This link joins the robot's shoulder to its elbow, 560 mm apart. Datum: shoulder axis, z along the arm, x forward, y left.

- Shoulder reducer output: face at y −100, nose 136 mm, twelve M10 on 104 mm. Its case and screw heads need 190 mm diameter free from y −95 to −72. Peak 1,500 Nm.
- Elbow reducer output at z 560: face at y −88, nose 96 mm, nine M8 on 72 mm; 140 mm diameter free from y −83 to −64. Peak 612 Nm.
- Elbow, forearm and payload hang in the plane y = 0.
- Shoulder end buffers, 40 mm across, at y −110: face at x 27, z −135 looking forward, met at +122°; face at x −148, z −72 looking up, met at −87°.
- Elbow buffers swing 96 mm from the elbow axis at y −81, and need faces 20 mm either side of the centre line.
- Two conduit clamps outside, z 205 and 235, M5 44 mm apart.
- Zero setting: at the shoulder a 6 mm gauge pin passes from a fixed hole at x 0, z 130, mouth at y −69, into the upright arm. The elbow has a 6 mm wide notch in its rim at y −62, its floor 79.5 mm behind the elbow axis; the arm needs one to match.

Annual quantity: 400.

The load hangs about 137 mm beside the arm, so it twists as well as bends. A closed box resists both. It is sand-cast in ductile iron round one core, which hangs on two prints through the outer wall; the 40 mm holes are plugged later. At 400 a year a pattern pays where welding would distort.

At the waist the arm is 104 mm wide and 70 mm deep, with walls of 8 to 9 mm. Under 1,500 Nm the box, with a section modulus of about 62,000 mm³, sees roughly 24 MPa. Diagonal ribs, 9 mm thick, stiffen the inner face.

Each hub has a web, 16 mm at the shoulder and 14 mm at the elbow, between a recess for the reducer and an open well for the screws. Friction holds the shoulder: 12 × 45 kN × 0.15 × 52 mm = 4.2 kNm. Both reducer seats are milled in one set-up, which keeps the axes parallel. The buffer faces are cast on; the clamp seats are milled on cast pads.

The model, in build123d:

```python
"""Lower arm."""

import functools
import math
from bisect import bisect
from collections import namedtuple
from itertools import accumulate
from build123d import *

SHOULDER_X, SHOULDER_Z = 170, 515
ARM_LENGTH = 560
RANGE = {"J1": (-170, 170), "J2": (-85, 120), "J3": (-155, 80), "J4": (-180, 180), "J5": (-135, 135), "J6": (-360, 360)}
OVERRUN = 2  # degrees from each end of J2 and J3 to its buffer
DRAFT, STOCK, LEAD_IN = 1.5, 3, 0.5
PITCH = {3: 0.5, 4: 0.7, 5: 0.8, 6: 1, 8: 1.25, 10: 1.5, 12: 1.75, 16: 2, 20: 2.5, 24: 3, 32: 1.5}
CLEAR = {3: 3.4, 4: 4.5, 5: 5.5, 6: 6.6, 8: 9, 10: 11, 16: 18}
NOTCH_WIDTH, NOTCH_DEPTH, GAUGE_PIN = 6, 2, 6  # an axis is at zero when its two notches, or at J2 its two pin holes, are in line
Cycloid = namedtuple("Cycloid", "spigot flange thick lead out circle bolts bolt out_d out_circle out_bolts out_bolt bore o_ring")
RV_J2 = Cycloid(153, 183, 24, 18, 52, 168, 16, 8, 136, 104, 12, 10, 42, 50)
RV_J3 = Cycloid(113, 133, 22, 16, 46, 123, 16, 5, 96, 72, 9, 8, 42, 50)
Buffer = namedtuple("Buffer", "d height stud reach")
J2_BUFFER = Buffer(40, 25, 8, 12)
J2_CASE_Y = -48
ARM_PARTING, ARM_INNER, ARM_WALL, TRUSS_DEPTH, CORE_PLUG = -108, -96, 8, 11, 40
Hub = namedtuple("Hub", "r rim web outer recess well cover")
SHOULDER_HUB, ELBOW_HUB = Hub(105, -72, -116, -132, 190, 128, 156), Hub(84, -64, -102, -130, 140, 94, 122)
ARM_ROWS = [(z, -half, half, outer, ARM_INNER, 6, ARM_PARTING) for z, half, outer in
            ((45, 86, -126), (85, 80, -138), (140, 69, -162), (210, 58, -168), (300, 52, -166), (400, 53, -158), (470, 61, -143), (530, 70, -126))]
TRUSS, RIB = (165, 211, 257, 303, 349, 395, 441), 9
J3_CASE_Y = -42
J3_BARREL_R = 83
UP = (0, 0, 1)
LEFT = (0, 1, 0)
RIGHT = (0, -1, 0)
FRONT = (1, 0, 0)


def at(x, y, z, way=UP):
    """A place whose z looks that way."""
    return Plane((x, y, z), x_dir=LEFT if abs(way[0]) == 1 else FRONT, z_dir=way).location


def ring(place, circle, count, first=0):
    return [place * Rot(0, 0, first + 360 * k / count) * Pos(circle / 2, 0) for k in range(count)]


def grid(place, xs, ys):
    return [place * Pos(x, y) for x in xs for y in ys]


def both(span):
    return -span / 2, span / 2


def placed(shape, places):
    return [place * shape for place in places]


Seat = namedtuple("Seat", "d height places cored", defaults=[0])
Pocket = namedtuple("Pocket", "length width radius height places")
Flank = namedtuple("Flank", "length width up places")
Bore = namedtuple("Bore", "d depth places cored", defaults=[0])
Drilled = namedtuple("Drilled", "d depth places")
Reamed = namedtuple("Reamed", "d depth places")
Tapped = namedtuple("Tapped", "d depth places")


def outline(points, plane=Plane.XY):
    """A face through (u, v) corners; a third number rounds that corner."""
    corners, ends, edges = [Vector(*p[:2]) for p in points], [], []
    for k, (point, here) in enumerate(zip(points, corners)):
        back, on = (corners[k - 1] - here).normalized(), (corners[(k + 1) % len(points)] - here).normalized()
        radius, half = point[2] if len(point) > 2 else 0, math.radians(back.get_angle(on)) / 2
        ends.append([here + way * radius / math.tan(half) for way in (back, on)])
        if radius:
            edges.append(Edge.make_three_point_arc(ends[-1][0], here + (back + on).normalized() * radius * (1 / math.sin(half) - 1), ends[-1][1]))
    edges += [Edge.make_line(a[1], b[0]) for a, b in zip(ends, ends[1:] + ends[:1]) if (a[1] - b[0]).length > 1e-6]
    return Face(Wire(edges)).moved(plane.location)


def oblong(u0, u1, v0, v1, radius=0):
    return [(u0, v0, radius), (u1, v0, radius), (u1, v1, radius), (u0, v1, radius)]


def centred(length, width, radius=0):
    return oblong(*both(length), *both(width), radius)


def spun(profile, place=Location()):
    """A (radius, height) profile revolved about the z of a place."""
    return Solid.revolve(outline(profile, Plane.XZ), 360, Axis.Z).moved(place)


def rod(d, low, high, place=Location()):
    return Solid.make_cylinder(d / 2, high - low, Plane.XY.offset(low)).moved(place)


def slab(points, low, high, place=Location()):
    return Solid.extrude(outline(points, Plane.XY.offset(low)), (0, 0, high - low)).moved(place)


def inset(points, by):
    """An anticlockwise outline moved inward."""
    moved = []
    for k, point in enumerate(points):
        a, b, c = (Vector(*points[i % len(points)][:2]) for i in (k - 1, k, k + 1))
        first, second = (Vector(-v.Y, v.X).normalized() for v in (b - a, c - b))
        corner, radius = b + (first + second) * by / (1 + first.dot(second)), point[2] if len(point) > 2 else 0
        moved.append((corner.X, corner.Y, radius and max(radius - by * math.copysign(1, first.cross(second).Z), 0.5)))
    return moved


def drafted(points, low, high, place=Location(), angle=DRAFT):
    """A prism that has its outline on the parting, z = 0 of the place, and narrows away from it."""
    levels = [low, 0, high] if low < 0 < high else [low, high]
    wires = [outline(inset(points, abs(z) * math.tan(math.radians(angle))), Plane.XY.offset(z)).outer_wire() for z in levels]
    return Solid.make_loft(wires, True).moved(place)


def cone(d, low, high, place=Location()):
    """A boss or core print of diameter d at its root, with draft."""
    return spun([(0, low), (d / 2, low), (d / 2 - abs(high - low) * math.tan(math.radians(2)), high), (0, high)], place)


def drill_point(d):
    return d / 2 * math.tan(math.radians(20))


def cutter(cut):
    """The room that one machined feature takes out."""
    if isinstance(cut, Pocket):
        return slab(centred(cut.length, cut.width, cut.radius), 0, cut.height)
    if isinstance(cut, Flank):
        return slab(centred(cut.length, cut.width), 0, 2 * STOCK)
    if isinstance(cut, Seat):
        return rod(cut.d, 0, cut.height)
    r = cut.d / 2
    if isinstance(cut, Bore):
        return spun([(0, -cut.depth), (r, -cut.depth), (r, -LEAD_IN), (r + LEAD_IN, 0), (0, 0)])
    if isinstance(cut, Tapped):
        core, floor = r - PITCH[cut.d] / 2, -cut.depth - 3 * PITCH[cut.d]
        return spun([(0, floor - drill_point(2 * core)), (core, floor), (core, -cut.depth), (r, -cut.depth), (r, 1), (0, 1)])
    if isinstance(cut, Reamed):
        return spun([(0, -cut.depth - 1 - drill_point(cut.d - 0.2)), (r - 0.1, -cut.depth - 1), (r - 0.1, -cut.depth), (r, -cut.depth), (r, 1), (0, 1)])
    return spun([(0, -cut.depth - drill_point(cut.d)), (r, -cut.depth), (r, 1), (0, 1)])


def machine(cuts):
    """Takes the features out of the part that is being built."""
    for cut in cuts:
        add(placed(cutter(cut), cut.places), mode=Mode.SUBTRACT, clean=False)


def zero_notch(face, radius, length):
    """A half-round notch in a rim of that radius, on the +y side of a joint face and that far back from it."""
    return Pocket(NOTCH_WIDTH, 12, NOTCH_WIDTH / 2, length, [face * Pos(0, radius - NOTCH_DEPTH + 6, -length)])


def full_section(x, y0, y1, z0, z1, n, mid):
    """The outline across X at x, widest at height mid and leaning in from there by twice the draft. n: 2 is an ellipse, 6 nearly square."""
    y, half, edges = (y0 + y1) / 2, (y1 - y0) / 2, []
    for high in (z1 - mid, z0 - mid):
        lean = math.tan(math.radians(2 * DRAFT)) * abs(high)
        turns = [k * math.pi / 400 for k in range(401)]
        rise = [abs(math.sin(t)) ** (2 / n) if 0 < k < 400 else 0 for k, t in enumerate(turns)]
        fine = [Vector(x, y + (half - lean * r) * math.copysign(abs(math.cos(t)) ** (2 / n), math.cos(t)), mid + high * r) for t, r in zip(turns, rise)]
        run = [0, *accumulate((b - a).length for a, b in zip(fine, fine[1:]))]
        spots = [(bisect(run, s := run[-1] * k / 12) - 1, s) for k in range(1, 12)]
        points = [fine[0], *(fine[i] + (fine[i + 1] - fine[i]) * ((s - run[i]) / (run[i + 1] - run[i])) for i, s in spots), fine[-1]]
        ways = [Vector(0, -lean, way * high).normalized() * (run[-1] / 12) for way in (1, -1)]
        edges.append(Edge.make_spline(points, ways, parameters=list(range(13)), scale=False))
    return Wire(edges)


def even(rows, count=14):
    """Rows at even steps, on curves that pass through the given ones and never overshoot them."""
    steps = [b[0] - a[0] for a, b in zip(rows, rows[1:])]
    rates = [[(v - u) / h for u, v in zip(a, b)] for a, b, h in zip(rows, rows[1:], steps)]
    slopes = [rates[0], *([2 * p * q / (p + q) if p * q > 0 else 0 for p, q in zip(a, b)] for a, b in zip(rates, rates[1:])), rates[-1]]
    out = []
    for i in range(count):
        s, k = i * sum(steps) / (count - 1), 0
        while k < len(steps) - 1 and s > steps[k]:
            s, k = s - steps[k], k + 1
        t, h = s / steps[k], steps[k]
        out.append([(1 + 2 * t) * (1 - t) ** 2 * a + t * (1 - t) ** 2 * h * p + t * t * (3 - 2 * t) * b + t * t * (t - 1) * h * q
                    for a, b, p, q in zip(rows[k], rows[k + 1], slopes[k], slopes[k + 1])])
    return out


def limb(rows):
    """A smooth upright body through rows (z, x0, x1, y0, y1, fullness, y of the parting)."""
    return Solid.make_loft([full_section(*row) for row in even(rows)]).moved(Plane((0, 0, 0), x_dir=UP, z_dir=LEFT).location)


SHOULDER = Pos(SHOULDER_X, 0, SHOULDER_Z)


def out_bolts(place, unit):
    return ring(place, unit.out_circle, unit.out_bolts)


J2_BUFFERS = [at(172, -110, 380, FRONT), at(22, -110, 418)]  # forward and rear stop, measured from the robot's foot, where the shoulder axis is at SHOULDER; J2_DOGS brings them into the arm's datum
J2_GAUGE_R = 130
CLAMP_SEATS = [at(0, -170, z, RIGHT) for z in (205, 235)]
CORE_HOLES = [at(0, y, z, RIGHT) for y, z in ((-167, 167), (-166, 345))]
J2_DOGS = [(SHOULDER * Rot(0, end + way * OVERRUN, 0)).inverse() * seat * Pos(0, 0, J2_BUFFER.height) for seat, end, way in zip(J2_BUFFERS, RANGE["J2"][::-1], (1, -1))]
J3_BLOCK_HALF = 20
J3_STOP_R = 96
CLAMP_HOLES = grid(Location(), both(44), [0])


def arm_row(z, column):
    low, high = next((a, b) for a, b in zip(ARM_ROWS, ARM_ROWS[1:]) if z <= b[0])
    return low[column] + (high[column] - low[column]) * (z - low[0]) / (high[0] - low[0])


@functools.cache
def lower_arm_form():
    with BuildPart() as form:
        add(limb(ARM_ROWS))
        add(drafted([(-34, 90, 4), (34, 90, 4), (22, 158, 8), (-22, 158, 8)], 0, 32, at(0, ARM_PARTING + 2, 0, LEFT) * Rot(0, 0, 180), 4))  # zero block
        for hub, z in ((SHOULDER_HUB, 0), (ELBOW_HUB, ARM_LENGTH)):
            rim, outer, floor, axis = hub.rim + STOCK, hub.outer - STOCK, hub.web + 24, at(0, 0, z, LEFT)
            add(spun([(0, outer), (hub.r - 2, outer, 20), (hub.r, ARM_PARTING), (hub.r - 2, rim), (0, rim)], axis))
            add([cone(hub.recess - 2 * STOCK, rim, floor, axis), cone(hub.well - 2 * STOCK, outer, min(hub.web - STOCK, ARM_PARTING - 1), axis)], mode=Mode.SUBTRACT)
        add([drafted(centred(62, 24, 8), 0, 15, p * Pos(0, 0, -12)) for p in CLAMP_SEATS])
        add([cone(CORE_PLUG + 10, -12, STOCK - 1, p) for p in CORE_HOLES])
        add(drafted(oblong(*both(2 * J3_BLOCK_HALF + 1), -14, 24, 4), 0, 32, at(0, ARM_PARTING + 2, ARM_LENGTH - J3_STOP_R, LEFT) * Rot(0, 0, 180)))  # J3 stop block
        for dog, edge in zip(J2_DOGS, ([(0, -19, 4), (24, -19, 20), (88, 2, 4), (0, 46, 4)], [(0, -19, 4), (28, -44, 4), (22, 40, 4), (0, 19, 4)])):
            add(drafted(edge, -12, 20, Plane((dog.position.X, ARM_PARTING, dog.position.Z), Plane(dog).z_dir, RIGHT).location))
        add(truss_pockets(), mode=Mode.SUBTRACT)
    return form.part


def truss_pockets():
    """The pockets between the diagonal ribs."""
    knots = [((-1) ** k * (arm_row(z, 2) - 7), z) for k, z in enumerate(TRUSS)]
    knots = [(-knots[0][0], knots[0][1]), *knots, (-knots[-1][0], knots[-1][1])]
    return [drafted(inset([(*p, 11) for p in knots[k:k + 3]][::(-1) ** k], RIB / 2), 0, TRUSS_DEPTH + 1, at(0, ARM_INNER + 1, 0, RIGHT), 4) for k in range(len(TRUSS))]


@functools.cache
def lower_arm_cores():
    """Behind its ribs the arm is a closed box; the core hangs on two prints through the outer wall."""
    floor = ARM_INNER - TRUSS_DEPTH - ARM_WALL
    rows = [(z, arm_row(z, 1) + ARM_WALL + 1, arm_row(z, 2) - ARM_WALL - 1, arm_row(z, 3) + ARM_WALL, floor, 6, floor - 8) for z in (104, 140, 210, 300, 400, 468)]
    return [limb(rows).fuse(*(cone(CORE_PLUG - 4, -22, 30, p) for p in CORE_HOLES))]


def cover_holes(hub):
    return ring(Location(), hub.cover - 14, 4, 45)


def hub_cuts(hub, unit, z, out):
    inner, outer = (lambda y: at(0, y, z, LEFT)), (lambda y: at(0, y, z, RIGHT))
    return [Seat(2 * hub.r + 2, STOCK, [inner(hub.rim)], hub.recess - 10), Seat(hub.recess, hub.rim - out - 3, [inner(out + 3)]), Bore(unit.out_d, 3, [inner(out + 3)]),
            Drilled(CLEAR[unit.out_bolt], out - hub.web + STOCK + 1, out_bolts(inner(out), unit)),
            Seat(hub.cover + 6, 12, [outer(hub.outer)], hub.well - 10), Seat(hub.well, hub.web - hub.outer, [outer(hub.web)]),
            Tapped(4, 8, [outer(hub.outer) * p for p in cover_holes(hub)]), Tapped(8, out - hub.web, [outer(hub.web)])]


LOWER_ARM_CUTS = [
    *hub_cuts(SHOULDER_HUB, RV_J2, 0, J2_CASE_Y - RV_J2.out),
    *hub_cuts(ELBOW_HUB, RV_J3, ARM_LENGTH, J3_CASE_Y - RV_J3.out),
    zero_notch(at(0, ELBOW_HUB.rim, ARM_LENGTH, LEFT) * Rot(0, 0, 90), J3_BARREL_R - 1.5, 10),
    Seat(CORE_PLUG + 11, STOCK, CORE_HOLES, CORE_PLUG - 6),
    Bore(CORE_PLUG, 19, CORE_HOLES, CORE_PLUG - 6),
    Drilled(GAUGE_PIN, 12, [at(0, ARM_PARTING + 34, J2_GAUGE_R, LEFT)]),
    Pocket(70, 30, 10, STOCK + 1, CLAMP_SEATS),
    Tapped(5, 8, [seat * p for seat in CLAMP_SEATS for p in CLAMP_HOLES]),
]
LOWER_ARM_JIG = Drilled(8, 66, [at(x, arm_row(z, 3) - 2, z, RIGHT) for x, z in ((-38, 181), (39, 220), (28, 394), (-28, 426))])  # they hold the casting on the mill

with BuildPart() as arm:
    add(lower_arm_form())
    add(lower_arm_cores(), mode=Mode.SUBTRACT)
    machine([*LOWER_ARM_CUTS, LOWER_ARM_JIG])

result = arm.part
```
